Four microswitches report whether a circuit breaker is open or closed, and one cam on its main shaft works them all. The steel shaft is 20 mm in diameter, turns 50° in 30 ms, and has a 4 mm cross hole for a spring pin, upright when open. The plungers stand in a row along the shaft, 10.3 mm apart, centred on that hole. They point at the shaft from the front, and rest 18 mm from its axis. Closing turns the shaft's top toward them; they then need between 1.5 and 2.2 mm of stroke. The switches carry 230 V, and the cam should add insulation to the shaft. It must last 10,000 operations dry, indoors. One per breaker makes 4,000 a year.

One long cam keeps all four switches in step. It is 40 mm long, so the outer plungers, 15.45 mm from the middle, still run well inside its ends.

The profile is an 18 mm radius blended into a 12 mm one, whose centre lies 7.9 mm off the axis. That gives a crest of 19.9 mm and a stroke of 1.9 mm. The crest stands 50° above the plungers when open, so the shaft's full turn brings it exactly to them. The blend begins 41° from the crest, so the open plungers rest on the plain 18 mm radius.

BMC insulates, and is stiff and stable when compression moulded. The mould parts in the middle and the outside falls away by 0.5° to each end, which costs the outer switches only about 0.13 mm. The 20.1 mm bore widens the same way. A 4 mm hole is drilled through the middle for the pin, which fixes both angle and position.

CAD program (CadQuery, mm):

```python
"""Switch cam, drawn open and in its place in the breaker.

x runs along the shaft, y from front to back, and z up. The shaft's axis lies at y = 132, z = 238, and the pin's hole at x = 143.6.
"""

from math import acos, asin, atan2, cos, degrees, dist, radians, sin
import cadquery as cq

DRAFT = 0.5
POLE_SHAFT = (132, 238)
CAMSHAFT = (88, 152)
CRANK_R = 30
CRANK_OPEN = -115
MAIN_R = 54
LOWER_LINK = 68
UPPER_LINK = 57.5
LINK_HALF = 9
SLEEVE_D = 28
SWITCH_X = 164.2
SWITCH_T = 10.3
SWITCH_CAM_R = 18


def polar(centre, radius, angle):
    return centre[0] + radius * cos(radians(angle)), centre[1] + radius * sin(radians(angle))


def heading(a, b):
    return degrees(atan2(b[1] - a[1], b[0] - a[0]))


def knuckle(a, reach_a, b, reach_b, side=1):
    """Where two links from a and b meet."""
    span = dist(a, b)
    return polar(a, reach_a, heading(a, b) + side * degrees(acos((reach_a**2 + span**2 - reach_b**2) / (2 * reach_a * span))))


TOGGLE_SHUT = degrees(asin((SLEEVE_D / 2 + LINK_HALF) / MAIN_R))
MAIN_PIN_SET = polar(CAMSHAFT, MAIN_R, 180)
KNEE_SHUT = polar(MAIN_PIN_SET, LOWER_LINK, TOGGLE_SHUT)
POLE_SWING = heading(POLE_SHAFT, knuckle(POLE_SHAFT, CRANK_R, KNEE_SHUT, UPPER_LINK)) - CRANK_OPEN


def wrap(plane, a, ra, b, rb):
    """The outline round two circles (centre, radius), taken anticlockwise."""
    along = heading(a, b)
    spread = degrees(acos((ra - rb) / dist(a, b)))
    start = polar(a, ra, along - spread)
    return (
        plane.moveTo(*start)
        .lineTo(*polar(b, rb, along - spread))
        .threePointArc(polar(b, rb, along), polar(b, rb, along + spread))
        .lineTo(*polar(a, ra, along + spread))
        .threePointArc(polar(a, ra, along + 180), start)
        .close()
    )


drilled = True

lobe, middle = polar(POLE_SHAFT, 7.9, 180 - POLE_SWING), SWITCH_X - 2 * SWITCH_T

# One half, drafted from the middle to the end, then its mirror image
bore = cq.Workplane("YZ", origin=(middle, 0, 0)).center(*POLE_SHAFT).circle(20.1 / 2).extrude(20, taper=-DRAFT)
cam = (
    wrap(cq.Workplane("YZ", origin=(middle, 0, 0)), POLE_SHAFT, SWITCH_CAM_R, lobe, 12)
    .extrude(20, taper=DRAFT)
    .cut(bore)
    .mirror("YZ", (middle, 0, 0), union=True)
)
if drilled:
    cam = cam.cut(cq.Workplane("XY", origin=(middle, POLE_SHAFT[0], 210)).circle(4 / 2).extrude(60))

result = cam
```
